Seven pivot ends on each robot need a part that keeps a taper roller bearing's inner ring on its shaft; at 300 robots a year that makes 2,100. The ring has a 30 mm bore, and on most pivots its exposed face is only 35.5 mm across, with the turning cage close outside it. The shaft ends 0.5 mm below this face and has an M8 thread in its centre, for a button-head screw 14 mm across and 4.4 mm high. A cap closes the space 10 mm above the ring's face, 46 mm wide. The largest thrust from the bearing is an estimated 2 kN, in grease.

The part must press on the inner ring and touch nothing that turns past it. A plain disc does this if it stays inside the ring's 35.5 mm edge. The 9 mm hole passes the M8 screw with 0.5 mm of play to each side, so a 35 mm disc could sit off centre and stand 0.25 mm past that edge, where the cage may rub on it. The disc is therefore 34 mm across: it stays at least 0.25 mm inside the edge, and still overlaps the 30 mm bore by 1.5 mm or more all round.

At 4 mm thick, disc and screw head together take 8.4 of the 10 mm under the cap. C45 is turned and parted from bar, then faced on the side that bears, so the ring is pressed evenly. The outer edge has a 0.5 mm chamfer.

Full M8 preload could dish the disc toward the shaft's end, 0.5 mm below. The tightening torque therefore has to stay lower and is still to be set by test.

CAD program (CadQuery, mm):

```python
"""End washer."""

import cadquery as cq

M = {3: 3.4, 4: 4.5, 5: 5.5, 6: 6.6, 8: 9, 10: 11, 12: 13.5, 16: 17.5}  # clearance hole
WASHER_D = 34  # inside the ring's 35.5 edge, even when 0.5 off centre on its screw
WASHER_T = 4

washer = (
    cq.Workplane("XY")
    .circle(WASHER_D / 2)
    .circle(M[8] / 2)
    .extrude(WASHER_T)
    .faces(">Z")
    .edges(cq.selectors.RadiusNthSelector(-1))
    .chamfer(0.5)
)

result = washer
```
